Muscle signals are picked up through an elastic-free strap, 2 mm thick, worn round the upper arm under a sleeve. At each of four places two M3 screws, 6 mm long, come through it 10 mm apart; their heads touch the skin and are the contacts.

What is wanted is the part on the strap's outer face that these screws tighten into. It must also house a ring terminal on each screw: 5.5 mm across, 0.4 mm thick, with a 1.4 mm barrel that ends 6 mm from the screw's centre. One 1.4 mm lead leaves sideways along the strap and will be tugged. Sweat and knocks are normal. 480 a year.

It is printed in PA12: light, insulating and free of tooling for 480 small pieces a year.

A round body, 18 mm across and 7 mm high with rounded edges, slides under a sleeve. Two 4 mm holes take threaded inserts. They are 5 mm deep and blind, so the live screws cannot be touched from outside; at least 1 mm of nylon covers them.

Round each hole a recess as deep as the terminal's ring lets the screw clamp the ring against the insert, which makes the electrical joint metal to metal. The recesses for the barrels turn inward by 42 degrees, so both wires meet at the lead. The lead leaves through a groove. If that were 1.4 mm wide and deep all along, the lead's own size, neither the groove nor the strap would squeeze it, and a tug would reach the crimps. So the last 3.5 mm before the rim are 1 mm wide, and their walls pinch the lead by 0.4 mm whether or not the strap lies tight there. They are 1.8 mm deep, because the pinched lead grows to 1.75 mm high and has to lie wholly between them. Further in, the groove is 1.4 mm wide, which leaves the wires room to turn into their barrels.

The model, in OpenSCAD:

```openscad
// Electrode pod.

$fn = 96;

POD_D = 18;
POD_H = 7;
POD_LEAD_D = 1.4;
POD_GRIP_W = 1;  // narrower than the lead, and as deep as the pinched lead is high
POD_GRIP_H = 1.8;
CONTACT_PITCH = 10;
TERMINAL_D = 5.5;
TERMINAL_T = 0.4;
TERMINAL_BARREL = [3.2, 6, 1.4];  // start, end, diameter
TERMINAL_ANGLE = 42;

eps = 0.01;

// Points of an arc about (x, y), from angle a0 to a1.
function arc(x, y, r, a0, a1, n = 24) =
    [for (i = [0:n]) let (a = a0 + (a1 - a0) * i / n) [x + r * cos(a), y + r * sin(a)]];

// A slot of a given width along x, cut up from the underside.
module slot(x0, x1, width, high) {
    translate([x0, -width / 2, -eps])
        cube([x1 - x0, width, high + eps]);
}

module body() {
    rim_r = 1;
    crown_r = 3;
    slope = atan2(1, 1.5);  // fall of the crown's flank
    crown_x = POD_D / 2 - 5 - crown_r * tan(slope / 2);

    rotate_extrude()
        polygon(concat(
            [[0, 0], [POD_D / 2, 0]],
            arc(POD_D / 2 - rim_r, POD_H - 0.4 - rim_r, rim_r, 0, 90),
            [
                [POD_D / 2 - 1.5, POD_H - 0.4],
                [POD_D / 2 - 2, POD_H - 1],
                [POD_D / 2 - 3.5, POD_H - 1]
            ],
            arc(crown_x, POD_H - crown_r, crown_r, 90 - slope, 90),
            [[0, POD_H]]
        ));
}

module insert_seat() {
    translate([0, 0, -eps]) {
        cylinder(d = TERMINAL_D + 0.5, h = TERMINAL_T + eps);
        cylinder(d = 4, h = 5 + eps);
    }
}

// Room for an insert, and for the ring terminal that the contact screw clamps against it.
module contact_seat() {
    start = TERMINAL_BARREL[0];
    end = TERMINAL_BARREL[1];
    d = TERMINAL_BARREL[2];

    slot(0, end + 0.5, d + 0.6, TERMINAL_T);
    slot(start - 0.1, end + 0.5, d + 0.6, d + 0.4);
    insert_seat();
}

difference() {
    body();

    for (side = [-1, 1])
        translate([0, side * CONTACT_PITCH / 2, 0])
            rotate([0, 0, -side * TERMINAL_ANGLE])
                contact_seat();

    slot(3, 5.5, POD_LEAD_D, POD_LEAD_D);  // room for the wires to turn into their barrels
    slot(5, POD_D, POD_GRIP_W, POD_GRIP_H);  // way out for the lead, which its walls pinch
}
```
